- Keeps a suspension arm from sliding off its pin on a tracked carrier that turns by skidding.
- Pin: 25 mm in diameter, its flat end tapped M12 in the centre. The screw's head or shoulder is 18 to 19 mm across flats.
- Arm: ends in a bronze bush with a flange 35 mm across, whose face lies 0.4 mm short of the pin's end. The arm must keep that play when the screw is tight.
- Side push from the arm: up to 1.6 kN, when half the laden robot stands on one wheel and slides.
- Mud and water; comes off whenever an arm is serviced.
- Needed: 600 a year.

A standard M12 washer is 24 mm across. It would sit within the pin's end and hold nothing. The large one of ISO 7093, 13 x 37 x 3, does cover the bush flange and, by the sum below, carries the arm's push at about 113 MPa. It costs less than a turned one and should be bought instead; a standoff that is screwed on a pin in place of a plain screw must then be 1 mm longer. The washer drawn here is the turned one, 4 mm thick.

The outside is 36, which covers the whole bush flange. The screw clamps the washer on the end of the pin, so the arm's 0.4 mm of play doesn't depend on how hard it is tightened. The 13 mm bore clears M12 and leaves most of the pin's end as seat.

The arm pushes the washer away from the pin, so only the screw's head holds it, and all that lies beyond the head is bent. 1.6 kN on a ring of about 30 mm acts 6 mm out from the edge of an 18 mm head. Round that edge it is 28 N/mm; in 4 mm of steel that makes about 64 MPa, and C45 yields at about 300. The thickness also keeps the rim flat under a tight screw. It is turned from C45 round bar, with broken edges, and zinc-plated.

The part in build123d (millimetres):

```python
"""Pivot washer."""

from build123d import *

WASHERS = {6: (6.4, 18, 1.6), 10: (10.5, 20, 2), 12: (13, 24, 2.5)}  # bore, outside, thickness
BUSH_FLANGE_D = 35
SPACER_T = 4


def stepped(start, steps, lead=0.5):
    """The (radius, z) outline of a run of diameters and lengths, with a lead-in on each outer corner. A third number sets that step's lead-in."""
    points, z = [], start
    for k, (d, length, *own) in enumerate(steps):
        before, after = steps[k - 1][0] if k else 0, steps[k + 1][0] if k + 1 < len(steps) else 0
        c = own[0] if own else lead
        points += [(d / 2 - c, z), (d / 2, z + c)] if c and before < d - 2.5 * c else [(d / 2, z)]
        z += length
        points += [(d / 2, z - c), (d / 2 - c, z)] if c and after < d - 2.5 * c else [(d / 2, z)]
    return points


def bored(start, steps, lead=0.5):
    """The (radius, z) outline of a through bore, with a lead-in at both mouths."""
    points = stepped(start, steps, 0)
    (r0, z0), (r1, z1) = points[0], points[-1]
    return [(r0 + lead, z0), (r0, z0 + lead), *points[1:-1], (r1, z1 - lead), (r1 + lead, z1)]


def half_section(outside, inside=None):
    """The sketch that is revolved about Z for a round piece."""
    inside = inside or [(0, outside[0][1]), (0, outside[-1][1])]
    return Plane.XZ * Face(Wire.make_polygon([*outside, *inside[::-1]]))


PIVOT_WASHER = stepped(0, [(BUSH_FLANGE_D + 1, SPACER_T)], 0.3), bored(0, [(WASHERS[12][0], SPACER_T)], 0.5)  # sits on the whole end of the journal


def make_round(outside, inside=None):
    with BuildPart() as piece:
        revolve(half_section(outside, inside), Axis.Z)
    return piece.part


result = make_round(*PIVOT_WASHER)
```
